Splash water must not get between a cabinet's wall and the flange of a filter fan mounted in a 92 x 92 mm (+0.5/0) cut-out. The seal goes on the flat back of the flange, in the band from 46 to 49.7 mm from the cut-out's centre on all four sides, and the gap to the wall is anything from 3.0 to 4.3 mm, depending on the sheet. The unit is held by light snaps, so at 40% squeeze the seal may push it off with no more than 40 N; it works at -10 to 50 °C, is fixed to the flange before delivery, and 100,000 a year are wanted by a maker who cannot lay seals in place.

A gap that varies by 1.3 mm under a low force asks for a tall, soft bead. At 6 mm high it is squeezed 28% in the widest gap and 50% in the narrowest. The material is polyurethane foam with a closed skin against water, at most 25 kPa at 40% squeeze. Over a width of 3.5 mm and a length of 377 mm, that is about 33 N, inside the limit.

The foot is flat for gluing and fills the band from 46 to 49.5 mm. The crown is round, with a 1.5 mm radius, so it touches first along a narrow line and seals before the full force builds up.

The loop is moulded in one piece, so it has no joint to leak. The foam rises in a groove under a flat lid; the flanks taper toward the crown for release, and no parting line crosses the sealing face.

CAD program (build123d, mm):

```python
"""Gasket. A bead with a round crown, from its flat foot at Z = 0."""

from build123d import *

CUTOUT = 92  # the square trade cut-out for filter fans, +0.5/0
TRAY_R = 1
GASKET_W, GASKET_T, GASKET_R = 3.5, 6, 1.5  # drawn free; the cabinet's wall squeezes it

middle, crown_z = (CUTOUT + GASKET_W) / 2, GASKET_R - GASKET_T
with BuildSketch() as loop:
    RectangleRounded(2 * middle, 2 * middle, TRAY_R + GASKET_W / 2)
with BuildPart() as gasket:  # moulded and glued on instead of foamed in place
    with BuildSketch(Plane((middle, 0, 0), (1, 0, 0), (0, -1, 0))):
        with BuildLine():
            flanks = Polyline((-GASKET_R, crown_z), (-GASKET_W / 2, 0), (GASKET_W / 2, 0), (GASKET_R, crown_z))
            ThreePointArc(flanks @ 1, (0, -GASKET_T), flanks @ 0)
        make_face()
    sweep(path=loop.wire())

result = gasket.part
```
